Three wheel modules of a robot are steered by one toothed belt, so their wheels must be set parallel once at assembly. This part joins a module's steering tube to its axle housing and allows that setting.

Interfaces, about the steering axis:
- The tube is 104 mm across, with an 80 mm spigot that passes down through this part into the housing.
- Four upright gussets, 9.5 mm thick, stand on top at every 90 degrees.
- The housing's face is 175 mm across, with eight M12 threads on 140 mm, the first 22.5 degrees from a gusset. Washers are 24 mm.
- Adjustment: 3 degrees each way.
- Torque: up to 2,500 N m, if one module jams.
- The joint face must be square to the tube.

Yearly need: three.

I make it a flat ring, laser-cut from 15.88 mm S235, which welds well to the tube. Welding pulls any flange out of true, so the underside is faced afterwards, square to the tube's bearing seats. That leaves 14.5 mm.

Eight slots, 14 mm wide, give each bolt 3.7 mm of travel either way, which is 3 degrees on the 140 mm circle. Even at the end of a slot, a washer stays about 6.5 mm from the nearest gusset. Outside the slots 10.5 mm of metal remains.

Friction alone must hold the setting. At 2,500 N m each bolt has to hold 2,500 / 0.07 / 8 = 4.5 kN. An M12 of class 8.8 clamps with about 40 kN, which holds 6 kN at a friction of 0.15.

The 80.4 mm hole slips over the spigot, so the tube centres the ring for welding.

The part in build123d (millimetres):

```python
"""Steering flange. Its slots let the three wheel pairs be set parallel. Its underside is faced square to the journals after welding."""

import math
from build123d import *

BEARINGS = {"32019": (95, 145, 32), "32018": (90, 140, 32), "3008": (40, 68, 21), "3307": (35, 80, 34.9), "6011": (55, 90, 18), "6208": (40, 80, 18), "6310": (50, 110, 27)}
FLANGE_D = 175
FLANGE_T = 14.5
FLANGE_PCD = 140
FLANGE_BOLTS = 8
SLOT_SWING = 3
CUT = dict(mode=Mode.SUBTRACT)

with BuildPart() as flange:
    with BuildSketch():
        Circle(FLANGE_D / 2)
        Circle(BEARINGS["3307"][1] / 2 + 0.2, **CUT)
        with PolarLocations(FLANGE_PCD / 2, FLANGE_BOLTS, 180 / FLANGE_BOLTS):
            SlotCenterToCenter(FLANGE_PCD * math.radians(SLOT_SWING), 14, rotation=90, **CUT)
    extrude(amount=FLANGE_T)

result = flange.part
```
